In this servo the second gear's pin stands on a tower, and the wheel has to mesh lower down than the pin begins. Datum: the tower's top on the pin's axis, z up, mm.

- Driver: steel pinion, 12 teeth, module 0.3, 20 degrees, shifted out by 0.3 module, 9 away; teeth from z = -4.35 to -1.85. About 0.1 N m reaches the wheel at stall; running free, it turns at up to 870 rpm.
- Ratio 4:1.
- Output side: the wheel carries a steel pinion with a 12-tooth spline of module 0.3, 3.9 diameter, from z = 0.1 to 2.1, under a shoulder.
- Tower: within 7.4 diameter about the axis at z = -3.8, narrowing upward.
- Below: another wheel, up to z = -4.35.
- Beside: a 6.24 diameter pinion 9 away, above z = -1.75.
- Above: a wheel from z = 2.65.
- No glue; 50,000 a year.

The teeth must run around the tower while the hub sits on top of it, so the wheel becomes a hat: a toothed brim, a tube and a crown, 5.9 mm high in all.

The brim has 48 teeth over 1.5 mm. With 0.1 N m at 7.2 mm they carry 14 N, about 85 MPa at the root. Brass takes that, cuts quickly and runs well on a steel pinion, which matters for a part hollowed from bar.

The tube is 10.4 mm outside, which clears the neighbouring pinion by about 0.68 mm, and 8.4 mm inside, which leaves 0.5 mm round the tower. That makes a 1 mm wall.

The crown is 2 mm thick, as long as the spline. Its broached socket takes the pinion's teeth with a 0.04 mm press on their outside, up to the shoulder.

It is turned and hollowed in two chuckings, then broached and hobbed.

The part in FreeCAD (millimetres):

```python
"""Wheel 2. Shaped like a hat, to pass over the deck's tower.

Here z = 0 is the brim's underside, which lies at z = -3.8 from the brief's datum, the tower's top."""

import math
import FreeCAD as App
import Part
from FreeCAD import Vector

BOTTOM_H = 7
SLEEVE_H = 15.5
SLEEVE_Z = BOTTOM_H
DECK_Z = SLEEVE_Z + SLEEVE_H
LEAD_IN = 0.3
STAGES = [(0.22, 12, 64), (0.3, 12, 48), (0.3, 12, 48), (0.4, 13, 42)]
FACES = [1.5, 1.5, 2, 4]
SHIFT, PRESSURE_ANGLE = 0.3, 20  # pinions are shifted out, wheels in
BACKLASH = [0.04, 0.05, 0.05, 0.032]  # of each stage, half off either gear, for centres as moulded; least in the last stage, which the output feels most
BUSH_H = 1.5
BUSH_FLOOR = 0.8
END_FLOAT = 0.2
FACE_GAP = 0.3  # left between faces that pass each other, with both at the worst end of their float
PINION_L = {1: FACES[0] + FACES[1] + 2 * (END_FLOAT + FACE_GAP), 2: 4.8, 3: 6.4}
STUB_L = {1: FACES[0], 2: 2, 3: FACES[2]}  # the pinion's teeth, turned down, are the spline that carries its wheel
STUB_D = {1: 3.9, 2: 3.9, 3: 5.5}
SOCKET_BORE = {1: 3.4, 2: 3.4, 3: 4.9}
SOCKET_PRESS = {1: 0.08, 2: 0.04, 3: 0.03}  # each wheel is pressed home against its pinion's shoulder
HAT_D, HAT_BORE = 10.4, 8.4
MOTOR_PAD_H = 0.5
MOTOR_Z = DECK_Z - MOTOR_PAD_H
DECK_BUSH_Z = MOTOR_Z + BUSH_FLOOR
THRUST_Z = DECK_BUSH_Z + BUSH_H
COVER_BUSH_Z = THRUST_Z + PINION_L[1] + PINION_L[3] + END_FLOAT
OUTER_BUSH_Z = COVER_BUSH_Z + FACE_GAP  # wheel 3's teeth pass under this bush
POST_TOP_Z = OUTER_BUSH_Z - END_FLOAT - PINION_L[2]
PINION_2_Z = POST_TOP_Z + END_FLOAT / 2
WHEEL_2_Z = THRUST_Z + FACES[0] + END_FLOAT + FACE_GAP + END_FLOAT / 2
HAT_H = PINION_2_Z + STUB_L[2] - WHEEL_2_Z


def tip_radius(stage, wheel):
    module, pinion_teeth, wheel_teeth = STAGES[stage]
    return module * (wheel_teeth / 2 + 1 - SHIFT if wheel else pinion_teeth / 2 + 1 + SHIFT)


def polar(radius, degrees):
    return Vector(radius * math.cos(math.radians(degrees)), radius * math.sin(math.radians(degrees)), 0)


def gear_outline(stage, wheel):
    """Involute teeth of a stage's wheel or pinion, with a tooth on +X."""
    module, teeth, shift = STAGES[stage][0], STAGES[stage][1 + wheel], -SHIFT if wheel else SHIFT
    pressure = math.radians(PRESSURE_ANGLE)
    pitch, tip = module * teeth / 2, tip_radius(stage, wheel)
    base, root = pitch * math.cos(pressure), tip - 2.25 * module  # the root lies inside the base circle
    thickness = module * (math.pi / 2 + 2 * shift * math.tan(pressure)) - BACKLASH[stage] / 2

    def flank(radius, middle, side):
        roll = math.acos(min(base / radius, 1))
        half = thickness / (2 * pitch) + math.tan(pressure) - pressure - math.tan(roll) + roll
        return polar(radius, middle + side * math.degrees(half))

    step = 360 / teeth
    radii = (root, base, (base + tip) / 2, tip)
    curves = []
    for i in range(teeth):
        middle = i * step
        a = [flank(radius, middle, -1) for radius in radii]
        b = [flank(radius, middle, 1) for radius in radii]
        curves += [
            Part.LineSegment(a[0], a[1]),
            Part.Arc(a[1], a[2], a[3]),
            Part.Arc(a[3], polar(tip, middle), b[3]),
            Part.Arc(b[3], b[2], b[1]),
            Part.LineSegment(b[1], b[0]),
            Part.Arc(b[0], polar(root, middle + step / 2), flank(root, middle + step, -1)),
        ]
    return Part.Face(Part.Wire([curve.toShape() for curve in curves]))


def socket(gear, height):
    """The splined hole of a compound gear's wheel."""
    spline = gear_outline(gear, False).extrude(Vector(0, 0, height))
    stub = Part.makeCylinder((STUB_D[gear] - SOCKET_PRESS[gear]) / 2, height)
    stub.rotate(Vector(0, 0, 0), Vector(0, 0, 1), 180 / STAGES[gear][1])  # seam between two teeth
    bore = Part.makeCylinder(SOCKET_BORE[gear] / 2, height)
    return spline.common(stub).fuse(bore).removeSplitter()


hat = Part.makeCylinder(HAT_D / 2, HAT_H)
hat = hat.makeChamfer(LEAD_IN, [e for e in hat.Edges if e.BoundBox.ZMin > HAT_H - 0.01])

wheel = gear_outline(1, True).extrude(Vector(0, 0, FACES[1]))
wheel = wheel.fuse(hat).removeSplitter()
wheel = wheel.cut(Part.makeCylinder(HAT_BORE / 2, HAT_H - STUB_L[2]))
wheel = wheel.cut(socket(2, HAT_H))

result = wheel
Part.show(result)
```
